We need the piece that carries a malt mill on an open-front stacking bin. Measure from the mill's middle, x toward the bin's back and y across.

- **Bin:** its nose is at x = -159 and two stops at the back are at x = 336. Its centre line is at y = -15. The rim is 305 mm wide inside. Within it a 14 mm ledge runs along each side, with 277 mm clear between. The front is open.
- **Mill housing:** 107 mm in x by 203.5 mm in y, standing on top. It is open below over 77 x 173.5 mm, and all the grist must fall through there. It has M6 threads at x = ±46, y = ±50.
- **Load:** 8 kg with a full hopper, plus 10 N m of drive torque about y.

It is used dry, brushed clean and lifted out by hand. 1,000 a year.

A flat plate does nearly the whole job, so I cut it by laser from 4 mm aluminium 5052-H32 and anodise it. At 475 x 300 mm it leaves 2.5 mm to the rim on each side and 0.5 mm to the rear stops. The corners have a 10 mm radius for handling.

The stops hold the plate only at the back, and bare it could slide out at the open front with the mill on it. So six rubber pads, 10 mm across and 1.5 mm thick, are glued underneath to grip the ledges. Their centres lie 6 mm from the long edges, and 20, 220 and 420 mm from the rear edge.

The window is 72 x 170 mm, slightly smaller than the housing's opening, so the housing walls stand on metal all round. The 6.6 mm screw holes keep 6.7 mm of material to the window's edge.

Bending is slight, because the housing itself spans most of the width. The plate stands on its pads, and from a corner of the housing to the nearest pad it bridges at most 62 mm in x and 57 mm in y, or 84 mm. A quarter of the weight, 20 N, over 84 mm on a strip half as wide as the housing gives 20 × 84 / (53.5 × 4² / 6) = 12 MPa.

The drive torque counts for more. Over the 92 mm between the housing's side walls it presses one of them down with 10 000 / 92 = 109 N, or 54 N at each end. With the 20 N of weight there, on the same strip, this gives 74 × 84 / (53.5 × 4² / 6) = 44 MPa. 5052-H32 yields at about 190 MPa.

CAD program (CadQuery, mm):

```python
"""Base plate. The origin lies under the middle of the mill."""

import cadquery as cq

M6 = 6
CLEAR = {M6: 6.6}
BAR_T = 15
HOUSING_W = 107
WALL_X = (HOUSING_W - BAR_T) / 2
BIN_L = 500
BIN_WALL = 2.5
BIN_X, BIN_Y = -159, -15  # from the middle of the mill
STOP_L = 2.5
BASE_L, BASE_W, BASE_T, BASE_R = 475, 300, 4, 10
BASE_X = BIN_X + BIN_L - BIN_WALL - STOP_L - 0.5 - BASE_L / 2
OUTLET_W, OUTLET_L, OUTLET_R = 72, 170, 5  # one window under the rollers
BASE_SCREW_Y = 50
SIDES = (-1, 1)
BASE_SCREWS = [(s * WALL_X, t * BASE_SCREW_Y) for s in SIDES for t in SIDES]

outlet = cq.Workplane("XY").rect(OUTLET_W, OUTLET_L).extrude(BASE_T).edges("|Z").fillet(OUTLET_R)

base = (
    cq.Workplane("XY")
    .center(BASE_X, BIN_Y)
    .rect(BASE_L, BASE_W)
    .extrude(BASE_T)
    .edges("|Z")
    .fillet(BASE_R)
    .cut(outlet)
    .cut(cq.Workplane("XY").pushPoints(BASE_SCREWS).circle(CLEAR[M6] / 2).extrude(BASE_T))
)

result = base
```
